Please design the key for a vehicle's ignition lock. It has to work either way up and carry 2 N·m if a driver forces it.

Distances run from the lock's face, where the key must stop. The keyway is 20.4 mm deep and tapers from 7.9 × 3.1 mm to 7.7 × 2.7 mm. On each face a rib, 0.6 mm high, fills the keyway from about 1.6 mm off centre to one edge; the two ribs lie at opposite edges. Four wafers, 1 mm thick, read one edge at 5.25, 8, 10.75 and 13.5 mm. For this code they must rest 0, 1.5, 0.75 and 1.5 mm below an edge 3.8 mm from the centre. Each is pushed aside as the key enters.

A wire ring, 1.8 mm thick in all, joins two keys. Pockets, sweat and rain are normal. 200,000 a year.

Brass cuts cleanly and does not rust; nickel plating takes the wear. The key is blanked from 2.5 mm sheet and coined, then rebates and code are milled.

The blade is 7.6 mm wide and 20.1 mm long, with a pointed tip that opens the wafers. Its 9.6 mm stem forms the shoulders. Both edges carry the same code, and the rebates match when the key is turned over.

Cuts have 1.1 mm round roots and 32° flanks, so wafers ride in and out. Between the deepest cuts 4.4 mm of width remains. At 2 N·m torsion there is 2,000 / (0.24 × 4.4 × 2.5²) = 303 MPa before the rebates are counted, above the yield of hard brass in shear, about 250 MPa, so the blade may stay twisted. This is the weak spot, and needs a test.

The bow, about 27 mm wide, turns 2 N·m into some 74 N at each side. Shallow hatching gives grip. A 15.6 × 4.2 mm eye lets the ring slide.

The model, in CadQuery:

```python
"""Key."""

from math import cos, radians, sqrt, tan
import cadquery as cq

KEY_T, KEY_EDGE, BLADE_W, BLADE_L, TIP_L, STEM_W = 2.5, 0.35, 7.6, 20.3, 3.7, 9.6
BLADE = [(BLADE_L, 0, 0.6), (BLADE_L - TIP_L, BLADE_W / 2, 0.5), (0, BLADE_W / 2), (0, STEM_W / 2, 0.4)]
BOW = [(-7.7, STEM_W / 2, 3), (-13.1, 13.8, 3), (-22, 13.4, 22), (-33, 8.9, 4)]
EYE_L, EYE_W, EYE_X = 15.6, 4.2, -28.8
REBATE_W, REBATE_DEPTH, REBATE_X, REBATE_Y, RUNOUT_D = 2.5, 0.6, -2.5, 2.75, 40
GRIP = [(-12.6, 9.6), (-14.4, 12), (-20.5, 11.8), (-24.8, 10.5)]
HATCH = [(30, 49, 0.5, 0.4, 0.05), (-30, 25, 1, 0.3, 0.04)]  # angle, lines, pitch, width, depth; half as many crossing lines
CODE, CUT_STEP, FIRST_CUT, CUT_PITCH, CUT_FLANK, CUT_R = (0, 2, 1, 2), 0.75, 5.25, 2.75, 32, 1.1
EITHER_WAY_UP = [0, 180]  # degrees about the x axis
HEAD_T = 2
WAFER_T = 1
WAFER_Z = [FIRST_CUT + i * CUT_PITCH - HEAD_T for i in range(len(CODE))]


def outline(*corners):
    """A sketch through corners (x, y), rounded where one is (x, y, radius)."""
    points = [cq.Vector(corner[0], corner[1], 0) for corner in corners]
    sketch = cq.Sketch().face(cq.Wire.makePolygon(points, close=True))
    for x, y, radius in (corner for corner in corners if len(corner) == 3):
        sketch = sketch.reset().vertices(cq.selectors.NearestToPointSelector((x, y, 0))).fillet(radius)
    return sketch.reset()


def both_sides(*corners):
    """The corners, followed by their mirror images in the x axis."""
    return [*corners, *[(x, -y, *radius) for x, y, *radius in reversed(corners) if y]]


def key_cuts():
    """The corners of one cut edge, from above the blade and back; a wafer rests in the round root of each cut."""
    above, flank = BLADE_W / 2 + 0.5, tan(radians(CUT_FLANK))
    sink = CUT_R / cos(radians(CUT_FLANK)) - sqrt(CUT_R**2 - WAFER_T**2 / 4)
    roots = [(z + HEAD_T, BLADE_W / 2 - depth * CUT_STEP - sink) for z, depth in zip(WAFER_Z, CODE) if depth]
    cuts = [(x - (above - y) / flank, above) for x, y in roots[:1]]
    for (x, y), (next_x, next_y) in zip(roots, [*roots[1:], (BLADE_L, above)]):
        peak = min(above, (y + next_y + (next_x - x) * flank) / 2)
        cuts += [(x, y, CUT_R), (x + (peak - y) / flank, peak)]
    return cuts


def grip_lines(angle, lines, pitch, width, depth):
    grip = cq.Workplane("XY").placeSketch(outline(*both_sides(*GRIP))).extrude(KEY_T)
    return (
        cq.Workplane("YZ", origin=(-BLADE_L, 0, 0))
        .rarray(pitch, 1, lines, 1)
        .placeSketch(outline((0, -depth), (width / 2, 0), (-width / 2, 0)))
        .extrude(2 * BLADE_L)
        .rotate((0, 0, 0), (0, 0, 1), angle)
        .translate(((GRIP[0][0] + GRIP[-1][0]) / 2, 0, KEY_T / 2))
        .intersect(grip)
    )


milled = True

key = (
    cq.Workplane("XY", origin=(0, 0, -KEY_T / 2))
    .placeSketch(outline(*both_sides(*BLADE, *BOW)))
    .extrude(KEY_T)
    .moveTo(EYE_X, 0)
    .slot2D(EYE_L, EYE_W, 90)
    .cutBlind(KEY_T)
    .edges("not |Z")
    .fillet(KEY_EDGE)
)

if milled:
    rebate = (  # rebate, which runs out in the stem
        cq.Workplane("XZ", origin=(0, -REBATE_Y, 0))
        .moveTo(REBATE_X + BLADE_L, KEY_T / 2 - REBATE_DEPTH + RUNOUT_D / 2)
        .slot2D(2 * BLADE_L + RUNOUT_D, RUNOUT_D)
        .extrude(REBATE_W / 2, both=True)
    )
    cuts = cq.Workplane("XY").placeSketch(outline(*key_cuts())).extrude(KEY_T, both=True)
    for side in EITHER_WAY_UP:
        key = key.cut(rebate.rotate((0, 0, 0), (1, 0, 0), side))
        key = key.cut(cuts.rotate((0, 0, 0), (1, 0, 0), side))

for hatch in HATCH:
    grooves = grip_lines(*hatch)
    for side in EITHER_WAY_UP:
        key = key.cut(grooves.rotate((0, 0, 0), (1, 0, 0), side))

result = key
```
